Design the inside of a robot's door leaf. The outer leaf is a curved ABS shell, 3 mm thick, too soft by itself: a 30 N pull at any corner must not twist it visibly.

Datum: the hinge axis at the steel carrier's mid-height; x forward, distances inboard toward the robot's middle, which is 202 away. The leaf runs from 164 below to 159 above, and its front bulges to x 185. The carrier's flat face is at x 80. Its 4.8 mm tapping screws come from behind: four at 39 and 61 inboard, 130.5 up and down, grip your part; two at 18 inboard, 75 up and down, pass through it into the leaf.

Goods stand behind the door. From 75 inboard on, stay within 20 mm of the leaf's outer face. Indoors, wiped daily. 2,000 a year.

A shell twists easily and a closed box does not, so this piece closes the leaf from behind. It is moulded in ABS, which can be cemented to the ABS leaf, through a flange 8 mm wide along the free edge, top and bottom.

Along the front its back lies 18 mm behind the leaf's outer face at the free edge, and about 19.5 mm at 75 inboard, where the leaf curves. With a 2.4 mm wall, that leaves a box at least 12.6 mm deep inside and keeps the room for goods. Near the hinge it deepens to x 80 and lies flat on the carrier.

Four bosses, 15 mm deep with 3.8 mm pilots, take the screws, and thin ribs tie them to the walls. A 30 N pull at the free edge acts 162 mm from the screw row nearer the hinge. Over the 22 mm between rows that puts about 220 N on one screw. Two 5.5 mm holes pass the leaf's own screws. Side walls have 1 degree of draft.

CAD program (FreeCAD, mm):

```python
"""Lower left inner skin, drawn where it sits in the robot: x is forward, y to the left, and the origin lies on the floor in the robot's middle.
The brief's datum is at x 85, y 202, z 418.5. The yoke is the brief's steel carrier; the shelf is the plate under the goods, with its top at z 258."""

import math
import FreeCAD as App
import Part
from FreeCAD import Vector

SIDES = (1, -1)  # left, right
FORE = Vector(1, 0, 0)
AFT = Vector(-1, 0, 0)
SKIN = [(-272, 40, 268, 40, 227), (-274, 140, 270, 140, 229), (-274.5, 250, 270, 250, 229.5), (-274.5, 360, 269, 360, 229.5),
        (-274, 480, 267, 480, 229.5), (-273, 600, 264, 600, 229.5), (-271, 700, 259, 700, 229.5), (-268, 780, 253, 775, 229),
        (-261, 855, 244, 838, 228), (-228, 935, 229, 892, 223), (-180, 1005, 210, 934, 213), (-145, 1048, 193, 960, 201),
        (-104, 1072, 179, 975, 189), (-54, 1081, 168, 982.2, 177)]
FULL_FRONT, FULL_REAR = 0.8, 0.73  # 0.55 would be an ellipse, 1 nearly a rectangle
WALL = 3
INNER_WALL, INNER_DEPTH, INNER_H, INNER_EDGE_Y, INNER_CHEEK_Y, INNER_FLANGE, INNER_DRAFT = 2.4, 18, 281, 11, 131, 8, 1  # a leaf's inner skin
SHELVES = (258, 598)
PIVOT = (85, 202)
BUSH_FLANGE = 1
YOKE_H = 319
YOKE_WEB_X = 80
YOKE_SCREW_Y = -18
YOKE_SCREW_PITCH, YOKE_END_YS, YOKE_END_PITCH, DOOR_BOSS_L = 150, (-61, -39), 261, 15  # two screws reach the outer leaf, and a pair at each arm the inner skin
CLEAR = {3: 3.4, 4: 4.5, 5: 5.5, 6: 6.6}
YOKE_MID = BUSH_FLANGE + YOKE_H / 2
WEB_X = PIVOT[0] + YOKE_WEB_X
LEAF_SCREWS = [(PIVOT[1] + YOKE_SCREW_Y, YOKE_MID + s * YOKE_SCREW_PITCH / 2) for s in SIDES]  # y, and height over the shelf
INNER_SCREWS = [(PIVOT[1] + y, YOKE_MID + s * YOKE_END_PITCH / 2) for y in YOKE_END_YS for s in SIDES]


def outline(x, y0, y1, z0, z1):
    """A rectangular wire square to the x axis."""
    return Part.makePolygon([Vector(x, y0, z0), Vector(x, y1, z0), Vector(x, y1, z1), Vector(x, y0, z1), Vector(x, y0, z0)])


def block(x0, x1, y0, y1, z0, z1):
    return Part.makeBox(x1 - x0, y1 - y0, z1 - z0, Vector(x0, y0, z0))


def cone(at, way, d, length, draft):
    """A drafted peg, as a free-form solid like the skin that it meets."""
    return Part.makeCone(d / 2, d / 2 + length * math.tan(math.radians(draft)), length, Vector(*at), way).toNurbs()


def plan(rear, front, half):
    """The robot's rounded plan: four quarters that meet at the nose, the tail and the widest line."""
    mid, reach, wide, quarters = (rear + front) * 0.5, (front - rear) * 0.5, Vector(0, half, 0), []
    for end, side, full in ((1, 1, FULL_FRONT), (-1, 1, FULL_REAR), (-1, -1, FULL_REAR), (1, -1, FULL_FRONT)):
        poles = [mid + reach * end, mid + reach * end + wide * (side * full), mid + reach * (end * full) + wide * side, mid + wide * side]
        curve = Part.BezierCurve()
        curve.setPoles(poles[::end * side])
        quarters.append(curve.toShape())
    return Part.Wire(quarters)


def moved_in(line, by):
    """The points of a line, each moved square to it, to its left."""
    out = []
    for k, p in enumerate(line):
        way = Vector()
        for a, b in zip(line[max(k - 1, 0):k + 1], line[max(k, 1):k + 2]):
            way += (Vector(*b, 0) - Vector(*a, 0)).normalize()
        way.normalize()
        out.append((p[0] - by * way.y, p[1] + by * way.x))
    return out


def cross_holes(points, way, d, reach=6):
    """Holes along a way, reaching as far to each side of their points."""
    return [Part.makeCylinder(d / 2, 2 * reach, Vector(*p) - way * reach, way) for p in points]


def skin(inset=0):
    """The robot's outer body, or the room inside a wall of that thickness."""
    rear, front = moved_in([r[:2] for r in SKIN], -inset), moved_in([r[2:4] for r in SKIN], inset)
    side = moved_in([(r[4], (r[1] + r[3]) / 2) for r in SKIN], inset)
    sections = [plan(Vector(x0, 0, z0), Vector(x1, 0, z1), half) for (x0, z0), (x1, z1), (half, _) in zip(rear, front, side)]
    return Part.makeLoft(sections, True, False, False, 8)


def door_box(shelf, inset=0):
    """The body of a left inner skin, run on through the leaf: shallow along the front, and deep at the corner, where it lies on the yoke."""
    def grow(x):
        return (x - WEB_X) * math.tan(math.radians(INNER_DRAFT)) - inset

    def drafted(y, more):
        rims = []
        for x in (WEB_X + inset - more, 300 + more):
            half = INNER_H / 2 + more + grow(x)
            rims.append(outline(x, y - grow(x), 300, shelf + YOKE_MID - half, shelf + YOKE_MID + half))
        return Part.makeLoft(rims, True, True)

    return drafted(INNER_EDGE_Y, 0).cut(skin(INNER_DEPTH - inset).cut(drafted(INNER_CHEEK_Y, 10)))


def inner_skin(shelf):
    """Cemented to the leaf all round, it makes a closed box of it, which carries a pull at any corner to the yoke's locked arm."""
    half = INNER_H / 2 + INNER_FLANGE
    inner = block(WEB_X, 290, INNER_EDGE_Y - INNER_FLANGE, 290, shelf + YOKE_MID - half, shelf + YOKE_MID + half).common(skin(WALL))
    inner = inner.cut([skin(WALL + INNER_WALL).cut(door_box(shelf)), door_box(shelf, INNER_WALL)])
    inner = inner.fuse([cone((WEB_X + DOOR_BOSS_L, y, shelf + up), AFT, 9.6, DOOR_BOSS_L - 1, 0.6) for y, up in INNER_SCREWS])
    to_wall = (INNER_H - INNER_WALL - YOKE_END_PITCH) / 2
    rib_l = DOOR_BOSS_L - 2
    more = rib_l * math.tan(math.radians(0.6))
    for dy, dz in ((to_wall, 0.7), (0.7, to_wall)):  # ribs that tie the bosses to the walls
        ribs = []
        for y, up in INNER_SCREWS:
            z = shelf + up
            top = outline(WEB_X + DOOR_BOSS_L - 1, y - dy, y + dy, z - dz, z + dz)
            foot = outline(WEB_X + DOOR_BOSS_L - 1 - rib_l, y - dy - more, y + dy + more, z - dz - more, z + dz + more)
            ribs.append(Part.makeLoft([top, foot], True, True))
        inner = inner.fuse(ribs)
    inner = inner.cut([cone((WEB_X - 1, y, shelf + up), FORE, 3.8, DOOR_BOSS_L + 2, 0.6) for y, up in INNER_SCREWS])
    inner = inner.cut(cross_holes([(WEB_X, y, shelf + up) for y, up in LEAF_SCREWS], FORE, CLEAR[5]))
    return inner.removeSplitter()


result = inner_skin(SHELVES[0])
Part.show(result)
```
